Air at 6 bar enters a hollow governor stem, 9.97 mm outside and turning at up to 12,000 rpm, and must not slip round it into the chamber in front. The still part that seals this joint sits in a pocket 13.5 mm across; from the pocket's floor, which has a 10.8 mm hole for the stem, the stem ends at 5.2 mm, the pocket at 5.7 mm and the rear cap's face stands at 6 mm, inside an 18 mm socket. A slot 13.7 mm wide and 1.2 mm deep crosses the pocket's rear end, stem and pocket may lie up to 0.25 mm off each other's axis, the air carries a little oil, and 1,000 are needed a year.

A tight seal cannot be fixed in the pocket here: with stem and pocket up to 0.25 mm apart, it would rub on one side. So the bush floats. The stem centres it, and the supply air presses its front face against the pocket's floor, where it seals.

The bore is 10 mm on a 9.97 mm stem. That leaves a gap of π x 10 x 0.015 = 0.5 mm² for leakage, along 5.2 mm of stem. The surface runs at π x 0.010 m x 200 turns/s = 6.3 m/s, so I choose bronze CuSn12, which the oily air lubricates. Face and bore are turned in one chucking to be square to each other, and the bore is honed.

The body is 13 mm across, which gives the 0.25 mm of float each way. A 17 mm flange at the rear has two flats 13.2 mm apart, which lie in the slot and stop the bush from turning with the stem. The flange is 1 mm thick and stays 0.2 mm off the slot's floor, so only the front face seats.

The model, in OpenSCAD:

```openscad
// Seal bush.

$fn = 96;
eps = 0.01;

MOTOR_BEARING = [8, 22, 7, 12.5];  // 608
BODY_D = 41;  // clamping diameter, h7
HOUSING_L = 110;
STOP_Z = 42.5;
CYLINDER_L = 36;
WEB = 3;
PLATE_L = WEB + MOTOR_BEARING[2];
FLANGE_L = 3.5;
STEM_D = 10;
MOTOR_X = STOP_Z + FLANGE_L;
REAR_PLATE_X = MOTOR_X + CYLINDER_L;
GOVERNOR_X = REAR_PLATE_X + PLATE_L;
BOSS_Z = 4;
SOCKET_FLOOR = 9.5;
GUIDE_SHOULDER = HOUSING_L + BOSS_Z - 0.5 - GOVERNOR_X;
GUIDE_END = HOUSING_L + SOCKET_FLOOR - 0.3 - GOVERNOR_X;
BUSH_D = 13;
BUSH_L = GUIDE_END - GUIDE_SHOULDER;
BUSH_FLANGE_D = 17;
BUSH_FLANGE_L = 1;
BUSH_AF = 13.2;
BUSH_CHAMFER = 0.3;

// Half section of the bush, ready to revolve.
module section() {
    polygon([
        [STEM_D / 2, 0],
        [BUSH_D / 2 - BUSH_CHAMFER, 0],
        [BUSH_D / 2, BUSH_CHAMFER],
        [BUSH_D / 2, BUSH_L - BUSH_FLANGE_L],
        [BUSH_FLANGE_D / 2, BUSH_L - BUSH_FLANGE_L],
        [BUSH_FLANGE_D / 2, BUSH_L],
        [STEM_D / 2, BUSH_L]
    ]);
}

// Straight cuts that open outward from the radius root.
module notches(count, root, width, start, length, angle = 0) {
    for (i = [0 : count - 1])
        rotate([0, 0, angle + i * 360 / count])
            translate([root, -width / 2, start - eps])
                cube([BODY_D, width, length + 2 * eps]);
}

module flats(across, start, length, angle = 90) {
    notches(2, across / 2, BODY_D, start, length, angle);
}

difference() {
    rotate_extrude() section();
    flats(BUSH_AF, 0, BUSH_L);
}
```
